The robot stands on three swivel castors. This bracket holds one of them out from a cross beam.

Datum: the castor's swivel axis at the top face of its mounting plate. The plate is 77 x 67 mm, with four 8.2 mm holes spaced 61.5 mm along the beam and 51.5 mm across it. Nuts go on from above. The beam is 30 x 40 mm steel tube. Its near face stands upright 38 mm from the axis and is flat from 0 to 32 mm above the datum.

The wheel touches the floor 30 mm off the axis, in any direction. If the other castors lift, this one carries 520 N; allow double for shocks. The underside is open to wet streets. We need 36 a year.

The worst moment comes with the wheel swung outward: 1,040 N x (38 + 30) mm = 71 N·m at the beam.

A flat 3 mm plate, 102 mm wide, would see about 460 MPa there, twice the yield of S235. Folding both sides up into a channel brings that to about 43 MPa with the same sheet. So it is laser-cut 3 mm steel with two bends, welded to the beam and powder coated.

The flanges are 32 mm high at the root, which uses the whole flat of the tube for the weld. From the castor's axis outward they fall to 22 mm, because the moment falls too. The web lies flat on the castor's plate and has four 9 mm holes for M8 screws. Inside, the channel is 96 mm wide, so nuts and a socket fit between the flanges.

The part in CadQuery (millimetres):

```python
"""Castor arm. A channel over the castor's plate, welded to the beam at its -y end."""

import cadquery as cq

CLEAR = {2: 2.4, 3: 3.4, 4: 4.5, 5: 5.5, 6: 6.6, 8: 9, 10: 11}  # clearance holes
STEEL_T = 3
CASTOR_HOLES = (61.5, 51.5)
CASTOR_ARM_W, CASTOR_REACH, CASTOR_ARM_ROOT, CASTOR_ARM_TOE = 102, 38, 32, 22

half = CASTOR_ARM_W / 2
inside = (
    cq.Workplane("XY", origin=(0, 0, STEEL_T))
    .box(CASTOR_ARM_W - 2 * STEEL_T, 2 * CASTOR_REACH, CASTOR_ARM_ROOT, centered=(True, True, False))
    .edges("|Y and <Z")
    .fillet(STEEL_T)
)
arm = (
    cq.Workplane("YZ")
    .polyline([(-CASTOR_REACH, 0), (CASTOR_REACH, 0), (CASTOR_REACH, CASTOR_ARM_TOE), (0, CASTOR_ARM_ROOT), (-CASTOR_REACH, CASTOR_ARM_ROOT)])
    .close()
    .extrude(half, both=True)
    .edges("|Y and <Z")
    .fillet(2 * STEEL_T)
    .cut(inside)
    .copyWorkplane(cq.Workplane("XY"))
    .rarray(*CASTOR_HOLES, 2, 2)
    .circle(CLEAR[8] / 2)
    .cutBlind(STEEL_T)
)

result = arm
```
